This is the core of a micro servo: it positions motor, sensor and gear pin. Datum: middle of the servo's base, z up, x towards the lead.

- Covers: meet it flush at z 3.5 (22.7 × 12.0 mm) and z 13.0 (22.5 × 11.8).
- Motor: x -6.2, front face z 12.2. Can 10 across, 8 over flats facing ±x, 10.6 long, front edge chamfered 0.6; nose 3.6 × 0.5.
- Pin: 1.2 diameter, x -1.3, foot z 11.55; the upper cover holds its head. An 8.3 mm gear turns on it from z 12.9 up.
- Potentiometer: 9.0 × 3.4, x 5.1, underside z 9.3; peg 1.2 at y -3.2, three pins at y 3.7, pitch 1.27.
- Board: 0.8 thick, underside z 4.3, under the potentiometer.
- Screws: four, 1.0, at (±9.85, ±4.5).
- Lead: 2.7 × 0.9, z 3.3.

A stalled mesh loads the pin with 38 N. Centres must hold 0.02 mm in damp or dry air. 200,000 a year.

Centres that hold 0.02 mm in any air rule out a plastic that swells, so I mould this in ABS. It is cored from both ends, and one mould half forms the seats of all three shafts, so a shift between the halves can't move them apart.

The pin is pressed into a 1.18 mm hole. The motor's nose centres it in a 3.58 mm pilot, and four crush ribs, with up to 0.03 mm of interference each, grip its flats. The potentiometer's seat is 8.98 mm for 2.2 mm, then flares to 9.3 mm as a lead-in. Its 1.0 mm floor takes any push on the shaft and has a hole for the peg and a slot for the pins.

The deck is sunk 0.2 mm under the gear, which runs on a 2.4 mm ring. The bay narrows above the board into ledges at z 5.1. A 0.7 mm lip locates the upper cover, and a ridge in the end notch bites the lead by 0.1 mm.

The part in build123d (millimetres):

```python
"""Middle case."""

import math
from collections import namedtuple
from build123d import *

length, width, corner_r = 22.5, 11.8, 0.5
wall = 1.0
draft = 0.5
low_seam = 3.5
high_seam = 13.0
seam_break = 0.1
lead_in = 0.3
lip_play = 0.05
clear = 0.2  # between the case and what must not touch it
room_corner_r = 0.4
out_x, centres = 5.1, 6.4
pin_x = out_x - centres
screw_x = 9.85
screw_y = 4.5
post_r = 1.3
ledge_r = 1.9
screw_hole = 1.15
channel = 1.0
Teeth = namedtuple("Teeth", "z module shift root_d tip_d")
a_wheel = Teeth(55, 0.15, -0.77, 7.66, 8.32)
run_play = 0.03
press = 0.02
a_z = 12.9
pin_d = 1.2
pin_z = 11.55
pin_chamfer = 0.1
thrust_d = 2.4
crush = 0.04
motor_centres = 4.9
motor_x = pin_x - motor_centres
motor_d = 10.0
motor_flats = 8.0
can_edge = 0.6
motor_z = 12.2
nose_d = 3.6
nose_h = 0.5
motor_grip, seat_gap, rib_y, rib_length, rib_r = 2.8, 0.04, 2.0, 6.0, 0.3
plateau_z, lip_break, window_from = 13.7, 3.2, 1.8
pot_d = 9.0
pot_h = 3.4
peg_d = 1.2
peg_y = -3.2
cored_d = 1.8
pot_pin_d = 0.5
pot_pin_y = 3.7
pot_pin_pitch = 1.27
pot_grip = 2.2  # the straight part of its seat
pot_z = a_z - clear
pot_floor = pot_z - pot_h
divider = 1.1  # the wall between motor and board
bay_x = motor_x + motor_flats / 2 + divider
board_z = 4.3
board_t = 0.8
rest_width, rest_depth = 2.0, 0.7
core_d, lead_z = 0.9, 3.3
ridge_r = 0.3
lead_grip = 0.1
UP = (Align.CENTER, Align.CENTER, Align.MIN)
DOWN = (Align.CENTER, Align.CENTER, Align.MAX)
lean = math.tan(math.radians(draft))
screw_places = [(sx * screw_x, sy * screw_y) for sx in (-1, 1) for sy in (-1, 1)]


def edges_at(shape, z):
    """The edges that lie level at height z."""
    return shape.edges().filter_by(lambda e: all(abs((e @ t).Z - z) < 1e-4 for t in (0, 0.4, 1)))


def room_outline(inset=0.0, posts=post_r, start_x=wall - length / 2):
    """The plan inside the walls, between the screw posts."""
    with BuildSketch(mode=Mode.PRIVATE) as outline:
        with Locations((start_x + inset, 0)):
            Rectangle(length / 2 - wall - start_x - 2 * inset, width - 2 * (wall + inset), align=(Align.MIN, Align.CENTER))
        with Locations(*screw_places):
            Circle(posts + inset, mode=Mode.SUBTRACT)
        fillet(outline.vertices(), room_corner_r)
    return outline.sketch


def bay_outline(inset=0.0, posts=post_r):
    """The part of that plan that holds the board."""
    return room_outline(inset, posts, bay_x)


def drafted_room(outline, mouth_z, floor_z):
    """The room that a core leaves."""
    mouth = Plane((0, 0, mouth_z), z_dir=(0, 0, floor_z - mouth_z))
    room = extrude(Pos(0, 0, mouth_z) * outline, amount=abs(floor_z - mouth_z), dir=mouth.z_dir, mode=Mode.PRIVATE).solid()
    return room.draft(room.faces().filter_by(Plane.XY, reverse=True), mouth, draft)


def motor_outline(play=0.0, rib_room=0.0):
    with BuildSketch(mode=Mode.PRIVATE) as outline:
        Circle(motor_d / 2 + play)
        Rectangle(motor_flats + 2 * (play + rib_room), 2 * motor_d, mode=Mode.INTERSECT)
    return outline.sketch


def screw_channels():
    """The two screw holes beside the motor lie open to its pocket."""
    with BuildSketch(mode=Mode.PRIVATE) as outline:
        for y in (-screw_y, screw_y):
            with Locations(Location((-screw_x, y), math.degrees(math.atan2(-y, motor_x + screw_x)))):
                Rectangle(2 * channel, channel, align=(Align.MIN, Align.CENTER))
    return outline.sketch


def lead_notch():
    """The slot for the flat lead. A ridge of the middle case and one of the bottom cover pinch it"""
    with BuildPart(mode=Mode.PRIVATE) as slot:
        with Locations((length / 2 - wall / 2, 0, lead_z)):
            Box(2 * wall, 3 * core_d + 0.1, core_d)
            with Locations(*[(0, 0, side * (core_d / 2 - lead_grip + ridge_r)) for side in (-1, 1)]):
                Cylinder(ridge_r, width, rotation=(90, 0, 0), mode=Mode.SUBTRACT)
    return slot.part


height = high_seam - low_seam
with BuildPart() as case:
    with BuildSketch(Plane.XY.offset(low_seam)):
        RectangleRounded(length + 2 * lean * height, width + 2 * lean * height, corner_r + lean * height)
    extrude(amount=height, taper=draft)
    chamfer(edges_at(case, high_seam), seam_break)

    # Gear deck: a lip that enters the top cover, broken beside wheel A and the potentiometer, and sunk under wheel A
    extrude(Pos(0, 0, high_seam) * room_outline(lip_play), amount=plateau_z - high_seam)
    chamfer(edges_at(case, plateau_z), lead_in / 2)
    with Locations((pin_x, 0, high_seam), (out_x, 0, high_seam)):
        Box(lip_break, width, wall, align=UP, mode=Mode.SUBTRACT)
    with Locations((pin_x, 0, a_z - clear)):
        Cylinder(a_wheel.tip_d / 2 + clear, 2 * wall, align=UP, mode=Mode.SUBTRACT)
        Cylinder(thrust_d / 2, clear, align=UP)
    with BuildSketch(Plane.XY.offset(a_z - clear)):
        with Locations((pin_x, 0)):
            Circle(a_wheel.tip_d / 2 + clear)
        split(bisect_by=Plane.YZ.offset(pin_x - window_from), keep=Keep.BOTTOM)
    extrude(amount=-nose_h, mode=Mode.SUBTRACT)

    # Motor pocket: drafted, then straight. The motor is pushed in over four crush ribs, and its nose is its pilot
    grip_z = motor_z - motor_grip
    add(drafted_room(Pos(motor_x, 0) * motor_outline(lean * (grip_z - low_seam), seat_gap), low_seam, grip_z), mode=Mode.SUBTRACT)
    seat = extrude(Pos(motor_x, 0, grip_z) * motor_outline(0, seat_gap), amount=motor_grip, mode=Mode.PRIVATE)
    add(seat.chamfer(can_edge, None, edges_at(seat, motor_z)), mode=Mode.SUBTRACT)
    extrude(Pos(0, 0, low_seam) * screw_channels(), amount=motor_z - wall - low_seam, taper=draft, mode=Mode.SUBTRACT)
    with Locations((motor_x, 0, motor_z)):
        with GridLocations(motor_flats + 2 * (seat_gap + rib_r), 2 * rib_y, 2, 2):
            Cone(rib_r, rib_r + seat_gap + crush, rib_length, align=DOWN)
        Cylinder((nose_d - press) / 2, plateau_z - motor_z, align=UP, mode=Mode.SUBTRACT)
        Cone(nose_d / 2 + pin_chamfer, (nose_d - press) / 2, pin_chamfer, align=UP, mode=Mode.SUBTRACT)

    # Board bay: it narrows above the board into three ledges; the corners beside the potentiometer are cored out
    ledge_z, bay_top, cored_h = board_z + board_t, pot_floor - wall, pot_z - pot_floor
    add(drafted_room(bay_outline(-lean * (ledge_z - low_seam)), low_seam, ledge_z), mode=Mode.SUBTRACT)
    with BuildSketch(Plane.XY.offset(ledge_z)):
        add(bay_outline(posts=ledge_r))
        with Locations((bay_x, 0)):
            Rectangle(2 * rest_depth, rest_width, mode=Mode.SUBTRACT)
    extrude(amount=bay_top - ledge_z, taper=draft, mode=Mode.SUBTRACT)
    with Locations(*[(bay_x + wall + clear, side * (width / 2 - 2 * wall - clear), bay_top) for side in (-1, 1)]):
        Cone(cored_d / 2, cored_d / 2 - 2 * lean * cored_h, cored_h, align=UP, mode=Mode.SUBTRACT)

    # Potentiometer seat, open to the deck. Its floor bears every push on the output, and has a hole for the peg and a slot for the pins
    with Locations((out_x, 0, pot_floor)):
        Cylinder((pot_d - press) / 2, pot_grip, align=UP, mode=Mode.SUBTRACT)
    with Locations((out_x, 0, pot_floor + pot_grip)):
        Cone((pot_d - press) / 2, (pot_d + lead_in) / 2, plateau_z - pot_floor - pot_grip, align=UP, mode=Mode.SUBTRACT)
    with BuildSketch(Plane.XY.offset(pot_floor)):
        with Locations((out_x, peg_y)):
            Circle((peg_d + run_play) / 2)
        with Locations((out_x, pot_pin_y)):
            SlotCenterToCenter(2 * pot_pin_pitch, pot_pin_d + 2 * lead_in)
    extrude(amount=-wall, mode=Mode.SUBTRACT)

    # Pin seat, screw holes and the notch for the lead
    with Locations((pin_x, 0, a_z)):
        Cylinder((pin_d - press) / 2, a_z - pin_z, align=DOWN, mode=Mode.SUBTRACT)
        Cone((pin_d - press) / 2, pin_d / 2 + pin_chamfer, pin_chamfer, align=DOWN, mode=Mode.SUBTRACT)
    with Locations(*[(x, y, low_seam) for x, y in screw_places]):
        Cone(screw_hole / 2 + lean * height, screw_hole / 2, height, align=UP, mode=Mode.SUBTRACT)
    add(lead_notch(), mode=Mode.SUBTRACT)

result = case.part
```
